Four boxes, one of them a fuel pump, ride in a drone's tail, just ahead of the firewall, and need a floor. Measured aft from the nose, a plywood frame ends at 1,511 and the firewall's front face is at 1,685. Each has two slots 14.3 mm wide, centred 22 mm either side of the middle, with their lower edges level; they are 4.4 mm high in the frame and 3.4 mm in the firewall, which is 3 mm thick. The boxes are 76 mm wide and centred at 1,533, 1,570, 1,619 and 1,661; the first two are 36 long, the others 38. Each is held by an M3 screw through a 2 mm ear, 42 mm either side of centre. Together they weigh 0.4 kg and see 11 g at launch. Once the body is closed, nobody can reach underneath. The yearly need is 40.

Nobody can hold a nut under this floor, so the floor itself must take the threads. That decides for aluminium over plywood. A 3 mm sheet gives an M3 screw six turns of thread and still enters the 3.4 mm slots. It is laser-cut, then drilled and tapped at eight places.

The plate is 174 mm long and fills the space between frame and firewall. Two tabs at each end, 14 mm wide and 3 mm long, locate it before bonding and end flush with the firewall's rear face. At launch the boxes push with 0.4 × 11 × 9.8 = 43 N, which tabs and glue carry easily.

A width of 104 mm leaves 10 mm from each thread's centre to the edge. Under every box a 24 x 60 mm window saves weight. The box still rests on a rim at least 6 mm wide, and at least 13 mm of sheet remains between neighbouring windows.

CAD program (FreeCAD, mm):

```python
"""Engine tray."""

import FreeCAD as App
import Part
from FreeCAD import Vector

SIDES = (-1, 1)
PLY = 6
TRAY_T = 3
TAIL_FRAME_X = 1505
FIREWALL_X = 1685
FIREWALL_T = 3
TAB_W = 14
TRAY_TAB_Y = 22
# a cased unit with an ear at each side: x, y, length, width, height
EAR = 8
PUMP, RECOVERY_UNIT, ENGINE_UNIT, REGULATOR = (1533, 0, 36, 76, 26), (1570, 0, 36, 76, 18), (1619, 0, 38, 76, 20), (1661, 0, 38, 76, 22)
TAIL_UNITS = {"Fuel pump": PUMP, "Recovery unit": RECOVERY_UNIT, "Engine controller": ENGINE_UNIT, "Generator regulator": REGULATOR}
TAIL_TRAY_W = 104


def through(points, top, depth, d):
    """Holes down through a plate or flange."""
    return [Part.makeCylinder(d / 2, depth, Vector(x, y, top), Vector(0, 0, -1)) for x, y in points]


def ears(unit):
    x, y, length, width, height = unit
    return [(x, y + side * (width + EAR) / 2) for side in SIDES]


TAIL_TRAY_HOLES = through([p for unit in TAIL_UNITS.values() for p in ears(unit)], TRAY_T, TRAY_T, 3)


def window(x, y, length, height, radius):
    box = Part.makeBox(length, height, TRAY_T, Vector(x - length / 2, y - height / 2, 0))
    corners = [e for e in box.Edges if e.BoundBox.ZLength > TRAY_T / 2]
    return box.makeFillet(radius, corners)


def tabbed_floor(front, rear, width, y, reach):
    """It reaches from frame to frame, with two tabs in each."""
    floor = window((front + rear) / 2, 0, rear - front, width, 2)
    tabs = [window((front + rear) / 2, side * y, rear - front + 2 * reach, TAB_W, 1) for side in SIDES]
    return floor.multiFuse(tabs).removeSplitter()


front = TAIL_FRAME_X + PLY
tray = tabbed_floor(front, FIREWALL_X, TAIL_TRAY_W, TRAY_TAB_Y, FIREWALL_T)
for unit in TAIL_UNITS.values():
    tray = tray.cut(window(unit[0], 0, 24, 60, 8))
for hole in TAIL_TRAY_HOLES:
    tray = tray.cut(hole)

result = tray
Part.show(result)
```
